Behind a hoe's main bar runs a short second bar that carries a wheel unit. This part holds that bar off its 12 mm thick mounting plate; the two flat faces are 53 mm apart and parallel. The plate is 120 mm wide and 190 mm high, with a 12 mm vent hole in its centre. Taken from its centre, four M16 bolts sit 35 mm to each side and 70 mm up and down, and a 34 mm socket must reach their heads from the bar's side. On a rough road the unit pulls down with 1.9 kN, 703 mm behind the plate and 500 mm to one side of this part, and one standoff may have to take it all. It lives outdoors, in mud. We use 120 a year.

The load is bending and twist: 1.9 × 0.703 = 1.34 kN m at the plate, and 1.9 × 0.5 = 0.95 kN m about the tube's axis. A closed square tube resists that in both directions and twists little, so I choose 80 × 80 × 5 S355. Its section modulus is about 32,800 mm³, and the bending stress is 41 MPa. The wall's middle line encloses about 5,580 mm², so the twist adds a shear of 950,000 / (2 × 5,580 × 5) = 17 MPa. Together that is √(41² + 3 × 17²) = 50 MPa, far below the yield of 355 MPa.

The bolts limit the size. A 34 mm socket on a bolt 70 mm from the centre reaches in to 53 mm. The 80 mm tube ends at 40 mm, which leaves 13 mm for the weld and the socket. A 100 mm tube would leave 3 mm, less than the weld needs.

The piece is a plain length of 53 mm, sawn square at both ends. It is welded all round to bar and plate, which closes it, but it needs no hole of its own: the one in the plate lets the hot air out during welding and coating. Powder coating follows on the finished weldment.

The model, in build123d:

```python
"""Inner standoff."""

from build123d import *

BAR = 100
STANDOFF_TUBE = (80, 80, 5, 10)
CHEEK_T = 12
STUB_Y = -165
FOOT_T = 12


def tube(section, plane=Plane.XY):
    width, height, wall, radius = section
    with BuildSketch(plane) as sketch:
        RectangleRounded(width, height, radius)
        RectangleRounded(width - 2 * wall, height - 2 * wall, radius - wall, mode=Mode.SUBTRACT)
    return sketch.sketch


STANDOFF_L = (-STUB_Y - BAR - FOOT_T, -STUB_Y - BAR - FOOT_T - CHEEK_T)

with BuildPart() as part:
    extrude(tube(STANDOFF_TUBE), STANDOFF_L[0])

result = part.part
```
